A film carriage carries a brake, a fan and a photocell on its roof plate, and they need a cover. Datum: the corner of the roof's top at the mast and reel sides. The roof is 359 (x) by 252 mm (y) and 6 mm thick, with 28 mm corner radii.

- Fan: top at 68 mm. It blows toward the brake through a bulkhead at x = 180, which will be cut to your inner face. Brake: 48 mm high, at (311, 100).
- Up to 38 m3/h of warm air must leave past the brake, at the end away from the mast.
- Photocell: 18 mm across, looks out along +y at x = 131, 34 mm up.
- Four M5 threaded lugs, two a side at x = 51 and 197, 18 mm up, will be set against your inner face.
- Screw heads on the mast reach x = -12.7.
- Full film reels, 250 mm across, are lifted straight up past the cover, centred at (231, -135).

Indoor use, with knocks from reels. 300 a year.

A cover of 375 x 268 x 78 mm at 300 a year suits vacuum forming: the tool is cheap, and 3 mm ABS takes knocks. Forming stretches the sheet to about 1.8 times its area, so 3 mm sheet would end up 1.7 mm thick on average. It takes 6 mm sheet to leave about 3 mm, formed over a male tool, which keeps the inside to size. The corners come out thinner. The process asks for draft and round edges, so the walls lean by 4 degrees, the corners have 36 mm radii and the top edge 16 mm.

The inside height over the roof is 71 mm, 3 mm above the fan. The rim hangs 4 mm below the roof's top and hides the gap round the plate. On the reel side the wall is at y = -8, while a full reel comes to y = -10, so a reel lifted straight up passes with 2 mm to spare. On the mast side 5.7 mm remain to the screw heads.

The end wall has 18 holes of 11 mm in two rows behind the brake, 1,710 mm2 in all. If all the air left through them, it would do so at about 6 m/s. But the gap round the plate is 5 mm wide and open below. Beyond the fan it measures about 3,000 mm2, of which 1,400 lie along the two sides, and if these stayed open, almost a third of the air would leave there and not at the end. So a strip of soft self-adhesive foam, 6 mm wide and 8 mm thick, goes on the roof's edge on both sides, from x = 182 to 331, and the cover squeezes it to 5 mm. The holes and the gap at the end then let the air out past the brake at about 3 m/s. A 20 mm hole clears the photocell, and four 6 mm holes give the M5 screws some play for a formed part's tolerance.

The part in build123d (millimetres):

```python
"""Hood.

x and y are the machine's: the brief's datum lies at x = 289, y = -25. The part's z starts at its rim,
4 mm below the roof's top, and the heights in VENTS count from there. PHOTOCELL_H counts from the
roof's top, and BASE_Z, FLOOR_Z, ROOF_Z, HOOD_Z and HOOD_SCREW_Z count from the floor.
Foam on the roof's edge closes the gap along both sides beyond the fan.
"""

import functools
import math
from build123d import *

LIFTED = 155
BASE_Z = 36 + LIFTED
BASE_T = 6
WALL_H = 553
ROOF_T = 6
FLOOR_Z = BASE_Z + BASE_T
ROOF_Z = FLOOR_Z + WALL_H
ROLLER_AT = (600, 75)
HOOD_X, HOOD_Y, HOOD_Z, HOOD_T, HOOD_DRAFT, HOOD_R, HOOD_EDGE = (282, 657), (-33, 235), (ROOF_Z + 2, ROOF_Z + 80), 3, 4, 36, 16
HOOD_SCREW_X, HOOD_SCREW_Z = (340, 486), ROOF_Z + ROOF_T + 18
PHOTOCELL_AT, PHOTOCELL_H = (420, 202), 34
VENT_D, VENTS = 11, [(ROLLER_AT[1] + 18 * k, 26 + 18 * row) for k in range(-3, 6) for row in range(2)]
X = Vector(1, 0, 0)
Z = Vector(0, 0, 1)
SIDES = (-1, 1)


def sin(degrees):
    return math.sin(math.radians(degrees))


def cos(degrees):
    return math.cos(math.radians(degrees))


def tan(degrees):
    return math.tan(math.radians(degrees))


def line(points, close=True):
    """A wire through (x, y) or (x, y, corner radius)."""
    corners = []
    for k, point in enumerate(points):
        here = Vector(*point[:2])
        if len(point) == 2 or not point[2]:
            corners.append([here])
            continue
        back, ahead = ((Vector(*points[(k + step) % len(points)][:2]) - here).normalized() for step in (-1, 1))
        half = back.get_angle(ahead) / 2
        corners.append([here + back * point[2] / tan(half), here + (back + ahead).normalized() * point[2] * (1 / sin(half) - 1), here + ahead * point[2] / tan(half)])
    edges = []
    for k, corner in enumerate(corners):
        if len(corner) == 3:
            edges.append(Edge.make_three_point_arc(*corner))
        following = corners[(k + 1) % len(corners)][0]
        if (close or k + 1 < len(corners)) and (following - corner[-1]).length > 1e-6:
            edges.append(Edge.make_line(corner[-1], following))
    return Wire(edges)


def outline(points, plane=Plane.XY):
    """A sketch with that rim, facing along the plane's normal."""
    area = sum(a[0] * b[1] - a[1] * b[0] for a, b in zip(points, [*points[1:], points[0]]))
    return plane * Face(line(points if area > 0 else points[::-1]))


def inset(points, by):
    """A counter-clockwise outline drawn in by a distance."""
    moved = []
    for before, (x, y, *radius), after in zip([points[-1], *points], points, [*points[1:], points[0]]):
        a, b = (Vector(x, y) - Vector(*before[:2])).normalized(), (Vector(*after[:2]) - Vector(x, y)).normalized()
        shift = Z.cross(a + b) * by / (1 + a.dot(b))
        moved.append((x + shift.X, y + shift.Y, *(r + by if a.cross(b).Z < 0 else r - by for r in radius)))
    return moved


def holes(diameter, spots, plane=Plane.XY, depth=3000):
    """Holes that reach that far to each side of the plane."""
    with Locations(plane), Locations(*spots):
        Hole(diameter / 2, depth)


def corners(xs, ys, radius=2):
    return [(xs[0], ys[0], radius), (xs[1], ys[0], radius), (xs[1], ys[1], radius), (xs[0], ys[1], radius)]


@functools.cache
def hood_body(wall, below):
    """The hood's outer face, drawn in by wall, and running on below its rim."""
    by = wall / cos(HOOD_DRAFT) - below * tan(HOOD_DRAFT)
    with BuildPart() as part:
        extrude(outline(inset(corners(HOOD_X, HOOD_Y, HOOD_R), by), Plane.XY.offset(-below)), HOOD_Z[1] - HOOD_Z[0] - wall + below, taper=HOOD_DRAFT)
        fillet(part.edges().group_by(Axis.Z)[-1], HOOD_EDGE - wall)
    return part.part


def hood_seat(s, x):
    """The hood's outer face at one of its screws."""
    rise = HOOD_SCREW_Z - HOOD_Z[0]
    return Plane((x, HOOD_Y[s > 0] - s * rise * tan(HOOD_DRAFT), rise), x_dir=-s * X, z_dir=(0, s * cos(HOOD_DRAFT), sin(HOOD_DRAFT)))


with BuildPart() as part:
    add(hood_body(0, 0))
    add(hood_body(HOOD_T, 1), mode=Mode.SUBTRACT)
    for s in SIDES:
        for x in HOOD_SCREW_X:
            holes(6, [(0, 0)], hood_seat(s, x), 8)
    holes(20, [(PHOTOCELL_AT[0], ROOF_Z + ROOF_T + PHOTOCELL_H - HOOD_Z[0])], Plane.XZ.offset(-HOOD_Y[1]), 12)
    holes(VENT_D, VENTS, Plane.YZ.offset(HOOD_X[1]), 12)

result = part.part
```
